Between the chest and the face of a lifelike robot, a skin must cover the neck while the head turns 60° to each side, nods 25° and tilts 15° each way, driven in turning by a servo rated 1 N m. The datum is where the turning axis meets the top of a rigid seat, about 120 wide, 95 deep and 6 high; a screwed ring above leaves a gap 1.5 high and 8 wide inside the seat's edge for holding the skin. The head's pivot is 86 above, where the face's own collar, 80 inside, leans 3° sideways at rest and ends 2 above the pivot at the back and 21 below it at the front, while the chest armour's neck edge lies 35 below the datum at the front. We need 100 a year.

The skin must twist and stretch without loading the servo, so it is silicone of Shore 00-30, 2 thick, moulded round a core. At full turn a point at radius 40 moves about 42 round, over a free height of some 60. I estimate about 0.3 N m for that, to be tested, against the rated 1.

At the foot an inward hem, 6 wide and 2 thick, lies under the ring. The 1.5 gap squeezes it by 0.5 and holds it without adhesive. The wall is moulded slightly smaller than the seat, so it sits taut.

The top is a round of 80 that leans 3° with the head. It fits inside the face's collar, follows that collar's sloping edge, and is bonded there.

Only at the front does the skin go on below the seat, as a bib to 42 under the datum. That puts its edge 7 below the chest armour's, behind it and out of sight. A throat hollow and collarbones are moulded in.

CAD program (CadQuery, mm):

```python
"""Neck skin. Clamped at its foot and bonded into the face's collar, it stretches and twists with the head.

Heights count from the floor: the brief's datum is at (0, 8, 1414), and the front looks toward -y."""

import math
import cadquery as cq


def polar(r, angle):
    return r * math.cos(math.radians(angle)), r * math.sin(math.radians(angle))


UP = cq.Vector(0, 0, 1)
NECK_LEAN = 3
NECK_Y = 8
GIMBAL_Z = 1500
SKIN = 2
BIB_EDGE = -33
THROAT_R = 40
LAP = [(-90, -150), (90, -150), (90, 2), (0, 2), (-45, -24), (-90, -24)]  # y, z: up to here the face's collar laps over the neck's skin
NECK = [(1372, -66, 66, -62, 62, 2.2), (1394, -66, 66, -46, 62, 2.3), (1410, -62, 62, -39, 59, 2.3), (1430, -52, 52, -35, 54, 2.1), (1448, -44, 43, -33, 50, 2),
        *((GIMBAL_Z + z, x - THROAT_R, x + THROAT_R, NECK_Y - THROAT_R, NECK_Y + THROAT_R, 2) for z, x in (polar(rise, NECK_LEAN) for rise in (-36, -26, 4)))]  # its top leans with the head
NECK_FORM = [(0, 1398, 10, 9, -2.5), (26, 1397, 14, 6, 2), (-26, 1397, 14, 6, 2)]  # the throat's hollow and the collarbones


def even(rows, step):
    """Rows at even steps, on curves that pass through the given ones and never overshoot them."""
    gaps = [math.hypot(b[0] - a[0], max(abs(v - u) for u, v in zip(a[1:5], b[1:5]))) for a, b in zip(rows, rows[1:])]
    rates = [[(v - u) / h for u, v in zip(a, b)] for a, b, h in zip(rows, rows[1:], gaps)]
    slopes = [rates[0], *([2 * p * q / (p + q) if p * q > 0 else 0 for p, q in zip(a, b)] for a, b in zip(rates, rates[1:])), rates[-1]]
    run, out = [0], []
    for gap in gaps:
        run.append(run[-1] + gap)
    count = max(round(run[-1] / step), 4)
    for i in range(count + 1):
        along = i * run[-1] / count
        k = min(sum(r <= along for r in run) - 1, len(gaps) - 1)
        t, h = (along - run[k]) / gaps[k], gaps[k]
        out.append([(1 + 2 * t) * (1 - t) ** 2 * a + t * (1 - t) ** 2 * h * p + t * t * (3 - 2 * t) * b + t * t * (t - 1) * h * q
                    for a, b, p, q in zip(rows[k], rows[k + 1], slopes[k], slopes[k + 1])])
    return out


def girth(row, count, form, crowd):
    """Points round one row, from the middle of the back; crowd draws them toward the front."""
    z, x0, x1, y0, y1, n = row
    points = []
    for k in range(count):
        t = 2 * math.pi * k / count
        t += crowd * math.sin(t)
        u, v = -math.sin(t), math.cos(t)
        r = (abs(u) ** n + abs(v) ** n) ** (-1 / n)
        x, y = (x0 + x1 + (x1 - x0) * r * u) / 2, (y0 + y1 + (y1 - y0) * r * v) / 2
        rise = sum(h * math.exp(-((x - a) / w) ** 2 - ((z - c) / tall) ** 2) for a, c, w, tall, h in form)
        points.append(cq.Vector(x, y - rise * min(max(-2 * v, 0), 1), z))
    return points


def neck_body(wall=0, step=7, count=24, crowd=0.4):
    """A smooth solid through the neck's rows. With a wall, the room inside it, which runs 1 past the bottom and the top."""
    rings = [girth(row, count, NECK_FORM, crowd) for row in even(NECK, step)]
    if wall:
        inner = []
        for j, ring in enumerate(rings):
            below, above = rings[max(j - 1, 0)], rings[min(j + 1, len(rings) - 1)]
            shift = -1 if j == 0 else 1 if j == len(rings) - 1 else 0
            inner.append([])
            for k, p in enumerate(ring):
                out = (ring[(k + 1) % count] - ring[k - 1]).cross(UP).normalized()
                slope = (above[k] - below[k]).dot(out) / (above[k].z - below[k].z)
                inner[-1].append(p + out * (slope * shift - wall * min(math.hypot(1, slope), 2.6)) + UP * shift)
        rings = inner
    wires = [cq.Wire.assembleEdges([cq.Edge.makeSpline(ring, periodic=True, parameters=list(range(count + 1)))]) for ring in rings]
    return cq.Workplane(obj=cq.Solid.makeLoft(wires))


COLLAR_Z = 1407
HEM_Z = COLLAR_Z + 7
HEM_W = 6

hem = cq.Workplane("XY", origin=(0, 0, HEM_Z)).box(180, 180, SKIN, centered=(True, True, False))
room = neck_body(SKIN).cut(hem)

lap = (
    cq.Workplane("YZ", origin=(-90, 0, 0))
    .polyline([(NECK_Y + y, GIMBAL_Z + z) for y, z in LAP])
    .close()
    .extrude(180)
)
behind = cq.Workplane("XY", origin=(-90, BIB_EDGE, 1360)).box(180, 90 - BIB_EDGE, COLLAR_Z - 1360, centered=False)

skin = (
    neck_body()
    .cut(room)
    .cut(neck_body(SKIN + HEM_W))
    .intersect(lap)
    .cut(behind)  # only the bib goes down behind the chest shell
)

result = skin
```
